- Outer skin of the door of a wax oven that is kept at 65 °C. The door is one leaf across an 800 mm wide cabinet, flush with both of its sides.
- x from the cabinet's middle, y from the door posts' front face, z from the floor.
- Visible face at y -23. A 6 mm thick magnet on the door's back meets the post at y 0, x -385, and holds with 45 N.
- Lower doors end at z 550; a trim strip begins at z 974.
- The hinge pin is at x 403, y -3. Two hinges lie against the door's right edge at z 608 and 916, each with M3 screws at y -14, -16 and -14, spaced 17 in height.
- Inside go a 700 x 340 x 12 insulating pad and a back plate with a window for it, together 1.3 kg.
- Wiped with ethanol. 200 a year.

A hot oven wants an unbroken front with insulation behind it, so this skin has no window. It is a pan of 1.52 mm DC01, 800 x 418, laser-cut and folded, then powder coated once the back plate is in. It leaves 3 mm to the lower doors and 3 mm to the trim strip.

The rim is 17 mm deep. That holds the 12 mm pad and the back plate, and leaves 6 mm behind the door for the magnet. It also keeps an 800 mm leaf from flexing when it is pulled off the magnet at its far edge. Fingers hook behind the rim there, and its laser-cut edge would be sharp if left square, so it is broken by 0.3 mm all round, inside and out, before the back plate goes in.

The hinges lie on the right rim, which has six 4.2 mm holes for pressed-in M3 nuts. The skin weighs 4.4 kg and the whole door 5.7, so each hinge pulls with 5.7 x 9.81 x 403 / 308 = 73 N, shared by three screws. The nearest holes begin about 2 mm from the bend, so they are drilled after folding to stay round.

CAD program (OpenSCAD, mm):

```openscad
// Oven door, lying on its visible face. The origin is the middle of that face,
// at x 0, y -23, z 762 in the cabinet; here y points down and z to the rear.

$fn = 96;
eps = 0.01;

T_SKIN = 1.52;
SEAM = 0.2;  // open corner of a folded pan
EDGE_BREAK = 0.3;  // on the rim, behind which fingers hook
WIDTH = 800;
FRONT = -23;
HINGE_K = 6;
HINGE_HOLES = [[-11, -17], [-13, 0], [-11, 17]];
DOOR_T = -FRONT - HINGE_K;
OVEN_H = 418;
OVEN_HINGES = 154;
SIDES = [-1, 1];
CLINCH_D = 4.2;  // hole

// Rectangle standing on y = 0 with its two lower corners rounded.
module trough(w, h, r) {
    hull() {
        for (s = SIDES)
            translate([s * (w / 2 - r), r]) circle(r);
        translate([-w / 2, r]) square([w, h - r]);
    }
}

// Section of a bent sheet.
module folded(t, w, h) {
    difference() {
        trough(w, h, 2 * t);
        translate([0, t]) trough(w - 2 * t, h, t);
    }
}

// What comes off the cut edges of that section, on both faces of the sheet.
module edge_breaks(t, w, h) {
    for (s = SIDES, x = [w / 2 + EDGE_BREAK, w / 2 - t - EDGE_BREAK])
        translate([s * x, h + EDGE_BREAK]) circle(3 * EDGE_BREAK, $fn = 4);
}

// Two opposite flanges and the sheet between them, folded along y.
module fold(w, d, h, t) {
    rotate([90, 0, 0]) difference() {
        union() {
            linear_extrude(d - 4 * t, center = true)
                folded(t, w, h);
            // the flanges reach on to the corner seams; their weld beads are left out
            linear_extrude(d - 2 * t - 2 * SEAM, center = true)
                intersection() {
                    folded(t, w, h);
                    translate([-w / 2 - 1, 2 * t]) square([w + 2, h]);
                }
        }
        linear_extrude(d, center = true)
            edge_breaks(t, w, h);
    }
}

// A sheet on z = 0 with four flanges folded up.
module pan(w, d, h, t) {
    fold(w, d, h, t);
    rotate([0, 0, 90]) fold(d, w, h, t);
}

// The oven's hinges lie flat on the side.
module clinch_holes() {
    for (s = SIDES, p = HINGE_HOLES)
        translate([WIDTH / 2 - T_SKIN - eps, s * OVEN_HINGES + p[1], DOOR_T + HINGE_K / 2 + p[0]])
            rotate([0, 90, 0])
                cylinder(d = CLINCH_D, h = T_SKIN + 2 * eps);
}

difference() {
    pan(WIDTH, OVEN_H, DOOR_T, T_SKIN);
    clinch_holes();
}
```
